This is the rear half of a planet carrier that idles at up to 1,270 rpm in a robot joint's gearbox. Heights are from the rear face of its bearing, 32 mm outside and 4 wide. A fixed partition surrounds that end, with a 34.3 mm bore from 0.4 to 2.8, and grease should not pass it. Three planet wheels, 13 mm across, turn between 4.65 and 8.65 on an 18 mm radius at 0°, 120° and 240°. Their axles stand on shoulders at 4.4 and end in 2.52 mm stubs, 1.2 long; the teeth put a couple of 1.7 N m on each. A 24.8 mm sun turns in the middle. The roof meets this half at 9.2, with six M2 screws on a 36.8 mm circle, 18° either side of 60°, 180° and 300°, and 2 mm dowels at 60° and 180°, sunk 2 mm. Build rate: 1,000 a year.

No output torque passes through an idling carrier, but the axles try to tilt. Their ends are 10.7 mm apart, so each pushes with 1.7 / 0.0107 = 159 N. On a seat 2.5 mm across and 0.9 long between the chamfers that is 71 MPa, before the teeth's radial push. 7075-T6 bears it and keeps the mass low.

The blank is turned 43 mm across. Three slots, 13.6 mm wide and open outwards, clear the wheels by 0.3 mm each side and leave three pillars for screws and dowels. Slots, axle holes, dowel holes and threads are cut in one set-up, so the planets' spacing doesn't depend on rechucking.

The floor under the wheels is 1.3 mm thick, enough for the whole stub. A 34 mm boss holds the bearing, bonded in its seat. It runs 0.15 mm inside the partition, and this long narrow gap holds the grease back without rubbing.

The part in FreeCAD (millimetres):

```python
"""Carrier base. Heights (_Z) count from 19.4 mm behind the bearing's rear face."""

import FreeCAD as App
import Part
from FreeCAD import Vector
from math import cos, dist, radians, sin, tan

FIT = 0.01  # room for the bond round the bearing, added to the seat's radius
M2 = (2, 0.4, 2.2)
DOWEL_D, SHORT_DOWEL_L = 2, 4  # m6 in H7
B6705 = (25, 32, 4)
CARRIER_LOW_BEARING_Z = 19.4
SUN_G = (48, 0.5, -0.2, 0.8)  # teeth, module, shift, addendum
WHEEL_G = (24, 0.5, 0.2, 1)
PLANETS = (0, 120, 240)
ORBIT_R = SUN_G[1] * (SUN_G[0] + WHEEL_G[0]) / 2
GEAR_Z = 23.8
STUB_D = 2.5
STUB_MOUTH_D = 2.8
CARRIER_R = 21.5
CARRIER_BOSS_R = 17
CARRIER_BOSS_Z = 19.7
BASE_Z = 22.5
SPLIT_Z = 28.6
BASE_BORE_R = 15.2
WHEEL_SLOT_W = 13.6
CARRIER_SCREWS = [a + b for a in PLANETS for b in (42, 78)]
CARRIER_SCREW_R = 18.4
CARRIER_DOWELS, CARRIER_DOWEL_DEPTH = (60, 180), SHORT_DOWEL_L / 2 + 0.1


def polar(r, angle):
    return r * cos(radians(angle)), r * sin(radians(angle))


def chamfered(profile):
    points = []
    for before, corner, after in zip(profile[-1:] + profile[:-1], profile, profile[1:] + profile[:1]):
        if len(corner) == 2:
            points.append(corner)
            continue
        for other in (before, after):
            share = corner[2] / dist(corner[:2], other[:2])
            points.append(tuple(c + (o - c) * share for c, o in zip(corner[:2], other)))
    return points


def revolved(profile):
    points = [Vector(r, 0, z) for r, z in chamfered(profile)]
    face = Part.Face(Part.makePolygon(points + points[:1]))
    return face.revolve(Vector(0, 0, 0), Vector(0, 0, 1), 360)


def blind_hole(d, depth, drill=None, past=0):
    """A hole down from z = 0 that ends in the drill's point; a reamed one goes on past its reamed depth at the drill's size."""
    core = (drill or d) / 2
    wall = [(d / 2, 0), (d / 2, -depth)] + ([(core, -depth), (core, -depth - past)] if drill else [])
    return revolved([*wall, (0, -depth - past - core * tan(radians(20))), (0, 0)])


def reamed(d, depth):
    return blind_hole(d, depth, d - 0.2, 0.6)


LOW_LIP_Z = CARRIER_LOW_BEARING_Z + B6705[2]
CARRIER_BASE = [(CARRIER_R, SPLIT_Z), (CARRIER_R, BASE_Z, 0.2), (CARRIER_BOSS_R, BASE_Z), (CARRIER_BOSS_R, CARRIER_BOSS_Z, 0.2), (B6705[1] / 2 + FIT, CARRIER_BOSS_Z, 0.2),
                (B6705[1] / 2 + FIT, LOW_LIP_Z), (BASE_BORE_R, LOW_LIP_Z), (BASE_BORE_R, SPLIT_Z)]

part = revolved(CARRIER_BASE)

slot = Part.makeBox(CARRIER_R, WHEEL_SLOT_W, SPLIT_Z, Vector(ORBIT_R - CARRIER_R / 2, -WHEEL_SLOT_W / 2, GEAR_Z))
for a in PLANETS:
    part = part.cut(slot.rotated(Vector(0, 0, 0), Vector(0, 0, 1), a))

for a in PLANETS:
    stub = Vector(*polar(ORBIT_R, a), GEAR_Z)
    part = part.cut(reamed(STUB_D, GEAR_Z - BASE_Z + 0.6).translated(stub))
    part = part.cut(Part.makeCone(STUB_MOUTH_D / 2, 0, STUB_MOUTH_D / 2, stub, Vector(0, 0, -1)))

for a in CARRIER_DOWELS:
    part = part.cut(reamed(DOWEL_D, CARRIER_DOWEL_DEPTH).translated(Vector(*polar(CARRIER_SCREW_R, a), SPLIT_Z)))

for a in CARRIER_SCREWS:
    part = part.cut(Part.makeCylinder(M2[0] / 2, SPLIT_Z, Vector(*polar(CARRIER_SCREW_R, a), 0)))

result = part.removeSplitter()
Part.show(result)
```
